The hood covers the robot's range finder and turns with it at 330 rpm. It shows through the slot of a fixed cap, so looks matter. Datum: the turning axis, −y the way the finder looks, z from the turntable's top.

- Turntable: a drum 62.6 mm across, with 2.2 mm screws at radius 25, one at −y and the others 120 degrees to each side.
- Belt: 1.5 mm thick, on the drum at z −7. Nothing but the hood keeps it from climbing off upward.
- Range finder: within 62.2 mm across, top at z 18.6. It stands on pegs at (±20, −6) and must not lift off them. It looks out at x ±16, z 14.4, through 10 mm of clear width.
- Fixed cap: its posts leave radius 38, its roof lies above z 21.5.

The parts inside are fitted first, then the hood from above. We make a million robots a year, with one hood each.

A light, good-looking cup with little load on it suits moulded ABS. It is 68 mm across, which leaves 4 mm to the cap's posts, and its top is at z 20.8, under the cap's roof.

The side wall is about 2.3 mm thick. It reaches down past the turntable's top to z −5.9, just above the belt. Its rim stands 2.7 mm out from the drum and so serves as the belt's upper flange; a separate ring isn't needed.

Three posts inside stand on the turntable. They are cored from above, so the screw heads sit deep down and short screws will do. Two small nubs under the 1.6 mm roof come down on the range finder right over its pegs and hold it there.

The two eyes are round holes of 10.5 mm, formed by one slide from the front. The top has a round recess, 12 mm across and 0.3 mm deep.

CAD program (build123d, mm):

```python
"""Scanner hood. Here z runs from the floor under the robot, so the turntable's top is at z 69."""

import math
from build123d import *

def polar(radius, angle, centre=(0, 0)):
    return centre[0] + radius * math.cos(math.radians(angle)), centre[1] + radius * math.sin(math.radians(angle))


def both(*points):
    """Each point and its mirror image across the middle plane."""
    return [(side * x, *rest) for x, *rest in points for side in (1, -1)]


def from_nose(radius, angle):
    return polar(radius, angle - 90)


THIN = 1.8
DRAFT = 1
LEAST_DRAFT = 0.6
SMALL_CLEAR = 2.5
ROTOR_D = 68
ROTOR_TOP = 89.8
EYES = 32
EYE_D = 12.5
EYE_Z = 83.4
TABLE_TOP = 69
BELT_Z = 62
DRUM_D = 62.6
ROTOR_SCREWS = [from_nose(25, a) for a in (0, 120, 240)]
FINDER_PEGS = both((20, -6))
FINDER_TOP = ROTOR_TOP - 2.2
AHEAD = Plane.XZ


def outline(*points):
    """A polygon; a third number rounds that corner."""
    with BuildSketch() as sketch:
        Polygon(*[p[:2] for p in points], align=None)
        for p in points:
            if len(p) > 2 and p[2]:
                fillet(sketch.vertices().sort_by_distance((*p[:2], 0))[0], p[2])
    return sketch.sketch


def discs(points, d):
    with BuildSketch() as sketch:
        with Locations(*points):
            Circle(d / 2)
    return sketch.sketch


def disc(d, at=(0, 0)):
    return discs([at], d)


def prism(sketch, start, end, draft=0, on=Plane.XY):
    """The sketch drawn from start to end along the plane's normal, narrowing by draft as it goes."""
    with BuildPart() as solid:
        extrude(sketch, abs(end - start), taper=draft)
    part = solid.part if solid.part.center().Z * (end - start) > 0 else solid.part.mirror(Plane.XY)
    return on.offset(start).location * part


def turned(profile, at=(0, 0), on=Plane.XY):
    """A profile in (radius, height) turned about the plane's normal."""
    with BuildPart() as solid:
        revolve(Plane.XZ * profile, Axis.Z)
    return on.location * Pos(*at) * solid.part


def pad(*args, **words):
    add(prism(*args, **words))


def pocket(*args, **words):
    add(prism(*args, **words), mode=Mode.SUBTRACT)


def cut(*solids):
    add(list(solids), mode=Mode.SUBTRACT)


def eye_holes():
    return prism(discs(both((EYES / 2, EYE_Z)), EYE_D - 2), 60, 21, on=AHEAD)


r, rim = ROTOR_D / 2, BELT_Z + 1.1
with BuildPart() as hood:
    add(turned(outline((0, ROTOR_TOP), (r - 0.4, ROTOR_TOP, 0.8), (r, rim), (DRUM_D / 2 + 0.35, rim), (DRUM_D / 2 + 0.05, ROTOR_TOP - 1.6), (0, ROTOR_TOP - 1.6))))
    pad(discs(ROTOR_SCREWS, 7.8), ROTOR_TOP - 1, TABLE_TOP, LEAST_DRAFT)
    pocket(discs(ROTOR_SCREWS, 5.2), ROTOR_TOP, TABLE_TOP + THIN, LEAST_DRAFT)
    pocket(discs(ROTOR_SCREWS, SMALL_CLEAR), TABLE_TOP, ROTOR_TOP)
    pad(discs(FINDER_PEGS, 2.6), ROTOR_TOP - 1, FINDER_TOP, DRAFT)  # clamp the range finder on its pegs
    pocket(disc(12), ROTOR_TOP, ROTOR_TOP - 0.3)
    cut(eye_holes())

result = hood.part
```
